- Two metal bushes, 6 mm outside and 18.96 mm long, must stand upright inside the end of a square tube, where no hand can reach. This part carries them in and keeps them in line with the bolt holes.
- Tube: bore 19 x 19 mm, wall 1.5 mm. Datum: its open mouth and the floor of its bore.
- Bush axes: on the midline, 18.5 and 50 mm in from the mouth.
- A 6 mm cross bar passes 9 mm in, its underside 2.5 mm above the floor.
- Three motor wires run lengthwise above; keep below 10.8 mm from the floor.
- Outside the mouth, side plates stand 22 mm apart, and wires rise 12 mm out.
- The bolts' clamping goes through the bushes, so this part bears only handling and vibration.
- 4,000 a year.

The part is a locating jig that stays in the tube. At 4,000 a year a simple two-part mould pays, and PA6-GF30 is stiff and takes epoxy.

A flat tongue, 18.4 mm wide and 2 mm thick, slides along the bore's floor with 0.3 mm a side. Two millimetres, with 0.1 mm of glue below, still passes under the cross bar. The inner end has 3 mm corners to find its way in.

Two ears at the outer end, 21.6 mm across, stop on the tube's end. They set both bushes to depth without measuring and stay between the side plates.

Each bush stands in a boss 10 mm high with a wall of about 1.8 mm. That grips more than half its length and stays below the wires. The bore is 6.1 mm at the bottom and opens slightly upward, for draft and glue. A 1.5 mm web joins the bosses. The outer walls lean 1° to leave the mould.

The model, in FreeCAD:

```python
"""Tip insert. The tube's mouth is at x = 298, and the tube lies toward smaller x; z = 0 is the tongue's underside, 0.1 mm of glue above the bore's floor."""

import math
import FreeCAD as App
import Part
from FreeCAD import Vector

TUBE = 22
TUBE_WALL = 1.5
TUBE_END = 298
TIP_BOLT_X = 248
SEAT_BOLT_X = 279.5  # the bolt nearer the mouth
TIP_BOLTS = (TIP_BOLT_X, SEAT_BOLT_X)
TUBE_BORE = TUBE - 2 * TUBE_WALL
INSERT_GLUE, INSERT_FLOOR, INSERT_WEB, INSERT_BOSS_WALL, INSERT_HIGH, INSERT_WIDE = 0.1, 2, 1.5, 1.8, 10, TUBE_BORE - 0.6
INSERT_RUN_ON, INSERT_STOP, INSERT_FILLET, DRAFT = 9, 2, 0.6, 1
TIP_BUSH = (3.5, 6)
BOX_HALF = TUBE / 2
SHOULDER_HALF = BOX_HALF - 0.1


def about_x(half):
    return [*half, *[(x, -y) for x, y in reversed(half)]]


mouth = TUBE_END
bolts = TIP_BOLTS
bush = TIP_BUSH

inward = math.copysign(1, bolts[0] - mouth)
nose, back = max(bolts, key=lambda x: inward * x) + inward * INSERT_RUN_ON, mouth - inward * INSERT_STOP
ear, side = SHOULDER_HALF - 0.1, INSERT_WIDE / 2
slope = math.tan(math.radians(DRAFT))
bore, lean = bush[1] / 2 + INSERT_GLUE / 2, INSERT_HIGH * slope


def plan(z):
    """The tongue's outline at height z, drawn in by the draft."""
    d = z * slope
    r = 3 - d
    cx, cy = nose - inward * 3, side - 3
    points = [Vector(x, y, z) for x, y in about_x([
        (back + inward * d, ear - d),
        (mouth - inward * d, ear - d),
        (mouth - inward * d, side - d),
        (cx, side - d),
        (nose - inward * d, cy),
    ])]
    mx, my = cx + inward * r * math.sqrt(0.5), cy + r * math.sqrt(0.5)
    return Part.Wire([
        *Part.makePolygon(points[6:] + points[:4]).Edges,
        Part.Arc(points[3], Vector(mx, my, z), points[4]).toShape(),
        Part.LineSegment(points[4], points[5]).toShape(),
        Part.Arc(points[5], Vector(mx, -my, z), points[6]).toShape(),
    ])


body = Part.makeLoft([plan(0), plan(INSERT_FLOOR)], True, True)

web_top = INSERT_FLOOR + INSERT_HIGH / 2
low, high = INSERT_WEB / 2, INSERT_WEB / 2 - INSERT_HIGH / 2 * slope
web = Part.Face(Part.makePolygon([
    Vector(bolts[0], -low, INSERT_FLOOR),
    Vector(bolts[0], low, INSERT_FLOOR),
    Vector(bolts[0], high, web_top),
    Vector(bolts[0], -high, web_top),
    Vector(bolts[0], -low, INSERT_FLOOR),
])).extrude(Vector(bolts[1] - bolts[0], 0, 0))

bosses = [Part.makeCone(bore + INSERT_BOSS_WALL + lean, bore + INSERT_BOSS_WALL, INSERT_HIGH, Vector(x, 0, 0)) for x in bolts]
holes = [Part.makeCone(bore, bore + lean * 0.6, INSERT_HIGH, Vector(x, 0, 0)) for x in bolts]
body = body.multiFuse([web, *bosses]).removeSplitter()
body = body.cut(holes).removeSplitter()

floor = max([f for f in body.Faces if abs(f.CenterOfMass.z - INSERT_FLOOR) < 1e-4], key=lambda f: f.Area)
outer = floor.OuterWire
body = body.makeFillet(INSERT_FILLET, [edge for wire in floor.Wires if not wire.isSame(outer) for edge in wire.Edges])

result = body
Part.show(result)
```
